Paint and thinner must not reach the shoulder reducer of a spray robot. This part fills the gap round the reducer and carries a lip seal.

Depths are from the mouth of the reducer's pocket.

1. The pocket is Ø148.
2. The reducer's flange, Ø147, has its outer face at 16 mm. Twelve M5 screws on Ø132 clamp it to the casting. Their length is open.
3. The reducer's fixed body, Ø115, ends at 6 mm.
4. The turning output is Ø97. Its seal is 97 × 112 × 6 mm, flush with the mouth.
5. The moving arm passes 2 mm outside the mouth.
6. The part must come out by hand tools for service.

Needed: 400 a year.

The space is a ring 16 mm deep, so I turn it from 6061 tube and paint its face at the mouth alone; a coat on the outside would fill the 0.05 mm that it has on each side in the pocket. It needs no fasteners of its own: the reducer's twelve screws run through it.

Those screws need washers and heads that clear the arm. Counterbores 7 mm deep hold both about 1 mm below the mouth, with 9 mm of aluminium under them.

Outside, the ring is 147.9 mm across, an easy fit in the pocket, and an O-ring in a groove near its foot seals it. Inside, Ø116 clears the reducer's body, and a Ø112 seat near the mouth takes the pressed-in lip seal.

The O-ring and the lip seal leave a third way in, the twelve screw holes: under a dry foot, thinner would creep past the heads and on to the reducer. So at assembly the foot, and the reducer's seat on the casting, get a thin unbroken coat of thinner-proof liquid gasket round the holes, and the screws a sealing threadlocker of medium strength, which hand tools still undo. Any of these joints that is opened for service is cleaned and sealed afresh.

An O-ring, liquid gasket and dried paint will hold the ring in its pocket. Two M4 threads between the screw holes take pulling screws.

The model, in CadQuery:

```python
"""J2 seal ring. z runs outward from the middle of the shoulder: the ring's foot is at 46, the pocket's mouth at 62."""

import math
import cadquery as cq

LEAD_IN = 0.5
POINT_ANGLE = 140
GROOVE_DEPTH = 1.5
GROOVE_WIDTH = 3
PITCH = 0.7  # M4
CLEAR = 5.5  # M5
WASHER = 10  # M5, ISO 7089
SIZE_32 = dict(od=147, flange=11, pcd=132, n=12, body=115, face=25)
OUTPUT_PROUD = 4
UNIT_GAP = 0.4
OUTER_SEAL_OD = 112
BARREL = 62  # half width of turret head and elbow barrel
OUTPUT_Z = 60
SEAL_RING_PLAY, SEAL_RING_SEAT = 0.1, 55  # the reducer's own screws hold this ring, and their heads stay open

unit = SIZE_32
foot, pocket = OUTPUT_Z - unit["face"] + unit["flange"], unit["od"] + 1
step = OUTPUT_Z - OUTPUT_PROUD + UNIT_GAP
outside = (pocket - SEAL_RING_PLAY) / 2
inside = (unit["body"] + 1) / 2
mouth = OUTER_SEAL_OD / 2
groove, groove_start = pocket / 2 - GROOVE_DEPTH, foot + GROOVE_WIDTH

# Section of (radius, z), with a lead-in on each edge that stands out
piece = (
    cq.Workplane("XZ")
    .polyline([
        (outside - LEAD_IN, foot),
        (outside, foot + LEAD_IN),
        (outside, groove_start),
        (groove, groove_start),
        (groove, groove_start + GROOVE_WIDTH),
        (outside, groove_start + GROOVE_WIDTH),
        (outside, BARREL - LEAD_IN),
        (outside - LEAD_IN, BARREL),
        (mouth + LEAD_IN, BARREL),
        (mouth, BARREL - LEAD_IN),
        (mouth, step + LEAD_IN),
        (mouth + LEAD_IN, step),
        (inside, step),
        (inside, foot + LEAD_IN),
        (inside + LEAD_IN, foot),
    ])
    .close()
    .revolve(360, (0, 0), (0, 1))
)

# At assembly, liquid gasket on the foot and a sealing threadlocker on the screws keep thinner from creeping in by the screw holes
piece = (
    piece.faces(">Z").workplane(origin=(0, 0, BARREL))
    .polarArray(unit["pcd"] / 2, 0, 360, unit["n"])
    .cboreHole(CLEAR, WASHER + 0.5, BARREL - SEAL_RING_SEAT)
)

# Pulling threads
thread, depth = 4, 7
r, deeper = (thread - PITCH) / 2, depth + 2 * PITCH
tip = r / math.tan(math.radians(POINT_ANGLE / 2))
tapped = (
    cq.Workplane("XZ")
    .polyline([(0, 0), (thread / 2, 0), (thread / 2, -depth), (r, -depth), (r, -deeper), (0, -deeper - tip)])
    .close()
    .revolve(360, (0, 0), (0, 1))
    .val()
)
piece = (
    piece.faces(">Z").workplane(origin=(0, 0, BARREL))
    .polarArray(unit["pcd"] / 2, 180 / unit["n"], 360, 2)
    .cutEach(lambda loc: tapped.moved(loc), True)
)

result = piece
```
